The hollow shaft of a servo motor drives a gear's cam at 2,730 rpm, with 3 N m peak. Positions run rearward from its front end.

- Cam at 0: 33 mm spigot, 3 mm long; six M2.5 on a 38 mm circle; a 2.5 mm dowel between two of them.
- Lip seal for a 45 mm shaft, from 1.5 to 5.5 mm, pushed on from the front.
- Bearing 45 × 55 × 6 mm, from 8.3 to 14.3 mm, also fitted from the front.
- Rotor: 40 mm bore, from 26 to 39 mm, with a 3 × 3 × 8 mm key, fitted from the rear.
- Bearing 35 × 44 × 5 mm, from 40.6 to 45.6 mm. An M35 × 0.5 nut clamps it; thrust is 160 N.
- A 30 mm tube passes through and must not touch.
- Temperature up to 80 °C; low inertia matters.
- Make 1,000 a year.

Low inertia favours aluminium, since steel would weigh 2.8 times as much. The walls are thin and threaded, so it is 7075-T6. Both journals, the rotor seat and the seal track are turned in one chucking.

The 31 mm bore leaves 0.5 mm round the tube. A collar of 47.4 mm stops the front bearing on one side and the rotor on the other. The seal track is 44.9 mm, so the bearing slides over it, and it starts with a 20° ramp for the lip. The track is hard anodised and polished.

Aluminium outgrows a steel ring when warm. The front journal is 44.98 mm, and its 0.02 mm of play closes at 60 °C: 45 × 11.5e-6 × 40 = 0.021 mm. Retaining compound fills it, and is cured at 60 °C: set cold, it would leave no play to close, and the journal would stretch the ring from the first warming.

The rear journal is 34.99 mm. The thread relief behind it leaves the thinnest plain wall, 1.6 mm. The key seat is 1.8 mm deep, with 2.7 mm left above the bore.

CAD program (build123d, mm):

```python
"""Motor shaft, drawn from its front end, with z toward the rear.

The Z_... constants count from a face 15 mm ahead of that end; Z_SHAFT is taken off them.
"""

from math import cos, hypot, radians, sin
from build123d import *

EDGE, LEAD = 0.3, 0.5  # broken edge, lead-in
RAMP_H, RAMP_L = 0.5, 1.4  # the 20 degree lead-in that a seal's lip climbs
GLUE = 0.04
SNUG = 0.01  # play of the pilots and seats that centre the rigid wave generator: fine-turned, and paired by size
PITCH = {2: 0.4, 2.5: 0.45, 3: 0.5, 4: 0.7}
DOWEL_TIGHT = 2.48
DOWEL_DEPTH = 3.6


def spaced(count, first=0):
    return [first + k * 360 / count for k in range(count)]


TUBE_WAY_D = 31  # bore of shaft and cam
Z_CAM = 6
CAM_W = 9
CAM_PCD, CAM_SCREWS_AT, CAM_DOWEL_AT = 38, spaced(6), 30
CAM_SPIGOT_D = 33
CAM_SPIGOT_H = 3
STACK = 13
Z_STACK = 41
ROTOR_BORE = 40
KEY_W, KEY_SEAT_W, KEY_L, KEY_DEPTH = 3, 2.98, 8, 1.8  # DIN 6885 A in a P9 seat
FRONT_BEARING = (45, 55, 6)  # 6709
REAR_BEARING = (35, 44, 5)  # 6707
SHAFT_SEAL = (45, 52, 4)
BONDED = 0.02  # play of a ring that is set in retaining compound. On the aluminium journal it closes at 60 C, and the bearing keeps its C3 clearance to 80 C
Z_FRONT = 16.5
SEAL_STOP_T = 1
SHIM_T = 0.5
SPRING_ROOM = 1.3
Z_SPRING = Z_FRONT + SHAFT_SEAL[2] + SEAL_STOP_T
Z_SHIM = Z_SPRING + SPRING_ROOM
Z_FRONT_BEARING = Z_SHIM + SHIM_T
Z_COLLAR = Z_FRONT_BEARING + FRONT_BEARING[2]
Z_CARRIER = 54.6
LIP_T = 1
Z_REAR_BEARING = Z_CARRIER + LIP_T
Z_RETAINER = Z_REAR_BEARING + REAR_BEARING[2]
Z_SHAFT, Z_TAIL = Z_CAM + CAM_W, 65
TRACK_D, COLLAR_D, JOURNAL_OVER = 44.9, 47.4, 0.9
RELIEF_D = 34.2
RELIEF_W = 0.8
SHAFT_L, CAM_SEAT = Z_TAIL - Z_SHAFT, CAM_SPIGOT_H + 0.3
TRACK_L, COLLAR_FROM, COLLAR_TO = Z_SPRING - Z_SHAFT, Z_COLLAR - Z_SHAFT, Z_STACK - Z_SHAFT
JOURNAL_FROM, RELIEF_FROM = Z_REAR_BEARING - Z_SHAFT, Z_RETAINER + JOURNAL_OVER - Z_SHAFT
NUT_D, KEY_Z = REAR_BEARING[0], COLLAR_TO + STACK / 2
SHAFT_OUTSIDE = [(TRACK_D - 2 * RAMP_H, 0), (TRACK_D, RAMP_L), (TRACK_D, TRACK_L), (FRONT_BEARING[0] - BONDED, TRACK_L + LEAD), (FRONT_BEARING[0] - BONDED, COLLAR_FROM),
                 (COLLAR_D, COLLAR_FROM, 0.2), (COLLAR_D, COLLAR_TO, EDGE), (ROTOR_BORE - GLUE, COLLAR_TO), (ROTOR_BORE - GLUE, JOURNAL_FROM, 1),
                 (REAR_BEARING[0] - SNUG, JOURNAL_FROM), (REAR_BEARING[0] - SNUG, RELIEF_FROM), (RELIEF_D, RELIEF_FROM), (RELIEF_D, RELIEF_FROM + RELIEF_W),
                 (NUT_D, RELIEF_FROM + RELIEF_W), (NUT_D, SHAFT_L, EDGE)]
SHAFT_INSIDE = [(CAM_SPIGOT_D, 0, EDGE), (CAM_SPIGOT_D, CAM_SEAT), (TUBE_WAY_D, CAM_SEAT), (TUBE_WAY_D, SHAFT_L, EDGE)]
CAM_TAP = 7


def polar(r, angle):
    return r * cos(radians(angle)), r * sin(radians(angle))


def around(pcd, angles, z=0, front=False):
    """Places on a circle. Holes point toward the shaft's front end, or with front, toward its rear."""
    return [Pos(*polar(pcd / 2, a), z) * Rot(180 * front, 0, 0) for a in angles]


def outline(corners):
    """Points (radius, z) round a closed section, with its chamfers."""
    points = []
    for k, (d, z, *cut) in enumerate(corners):
        if not cut:
            points.append((d / 2, z))
            continue
        for d1, z1, *_ in (corners[k - 1], corners[(k + 1) % len(corners)]):
            share = cut[0] / hypot((d1 - d) / 2, z1 - z)
            points.append((d / 2 + (d1 - d) / 2 * share, z + (z1 - z) * share))
    return points


def half_section(outside, inside):
    with BuildSketch(Plane.XZ) as sketch:
        Polygon(*outline(outside + inside[::-1]), align=None)
    return sketch.sketch


def drilled(d, thread):
    """Depth of the tap drill under a blind thread."""
    return thread + 2 * PITCH[d]


def blind_thread(d, thread):
    with BuildPart() as hole:
        Cylinder(d / 2, thread, align=HANGING)
        Cylinder((d - PITCH[d]) / 2, drilled(d, thread), align=HANGING)
    return hole.part


HANGING = (Align.CENTER, Align.CENTER, Align.MAX)
KEY_SEAT = Plane(origin=(0, ROTOR_BORE / 2 - KEY_DEPTH, KEY_Z), x_dir=(0, 0, 1), z_dir=(0, 1, 0))

with BuildPart() as shaft:
    revolve(half_section(SHAFT_OUTSIDE, SHAFT_INSIDE), Axis.Z)
    with BuildSketch(KEY_SEAT):
        SlotOverall(KEY_L, KEY_SEAT_W)
    extrude(amount=KEY_W, mode=Mode.SUBTRACT)
    with Locations(*around(CAM_PCD, CAM_SCREWS_AT, front=True)):
        add(blind_thread(2.5, CAM_TAP), mode=Mode.SUBTRACT)
    with Locations(*around(CAM_PCD, [CAM_DOWEL_AT], front=True)):
        Hole(DOWEL_TIGHT / 2, DOWEL_DEPTH + 0.6)

result = shaft.part
```
